This piece closes the top of a spacecraft's column and carries the instrument deck above it. It fits over a hub's spigot, 119.8 mm across and 20 mm high, and stands on the shoulder around it. The spigot has eight radial M5 threads 12 mm above that shoulder, evenly spaced, the first 15° from the front toward the right. Eight aluminium tubes of 10 mm, leaning 22°, are welded on in a plane 25 mm above the shoulder, at 50 mm radius and 17° either side of four square axes: front, right, back and left. Launch pushes the 4 kg deck sideways with 400 N, about 140 mm above that plane. Two antenna cables with 9 mm plugs come up through the middle. One a year.

The cap must turn eight point loads into a ring load on the spigot. A shallow cup does that: a 120 mm bore, a 130 mm outside and a flat top.

The top is 4.5 mm thick, which leaves 0.5 mm over the spigot, so the cap seats on the shoulder and not on the spigot's end. That thickness also gives the welds more metal than the tubes' thin walls. A 50 mm hole passes cables and plugs and leaves about 20 mm of plate inside the tubes' feet.

The screws lie 13 mm below the tubes' feet, so the deck's moment there is 400 N × 0.153 m = 61 N m. Spread over eight radial screws at 60 mm radius, the most loaded sees about 2 × 61 / (8 × 0.06) = 250 N, which M5 carries easily.

I turn it from 6061-T6 bar, which welds to the aluminium tubes, and drill the eight 5.5 mm holes afterwards.

The model, in CadQuery:

```python
"""Column cap."""

import cadquery as cq

CLEAR = {2: 2.4, 2.5: 2.9, 3: 3.4, 4: 4.5, 5: 5.5, 6: 6.6, 8: 9, 10: 11}


def every(count, start=0):
    """Evenly spaced azimuths. Azimuth 0 is the front (-y), and 90 is the right (+x)."""
    return [start + 360 * k / count for k in range(count)]


COLUMN_D = 130
COLUMN_WALL = 5
SPIGOT_L = 20
COLUMN_BORE = COLUMN_D - 2 * COLUMN_WALL
SEAM_AZ, SEAM_IN = every(8, 15), 12  # azimuths of the radial screws and their height above the shoulder; launch bends the cap there with 61 N m
CAP_H = 25
CAP_HOLE = 50

part = (
    cq.Workplane("XZ")
    .polyline(
        [
            (COLUMN_BORE / 2, 0.8),
            (COLUMN_BORE / 2 + 0.8, 0),
            (COLUMN_D / 2 - 0.5, 0),
            (COLUMN_D / 2, 0.5),
            (COLUMN_D / 2, CAP_H - 1),
            (COLUMN_D / 2 - 1, CAP_H),
            (CAP_HOLE / 2 + 1, CAP_H),
            (CAP_HOLE / 2, CAP_H - 1),
            (CAP_HOLE / 2, SPIGOT_L + 1.5),
            (CAP_HOLE / 2 + 1, SPIGOT_L + 0.5),
            (COLUMN_BORE / 2, SPIGOT_L + 0.5),
        ]
    )
    .close()
    .revolve(360, (0, 0), (0, 1))
)

CAP_SEAM = (
    cq.Workplane("XZ")
    .workplane(offset=COLUMN_D / 2 - 6)
    .center(0, SEAM_IN)
    .circle(CLEAR[5] / 2)
    .extrude(6 + 1)
)
for azimuth in SEAM_AZ:
    part = part.cut(CAP_SEAM.rotate((0, 0, 0), (0, 0, 1), azimuth))

result = part
```
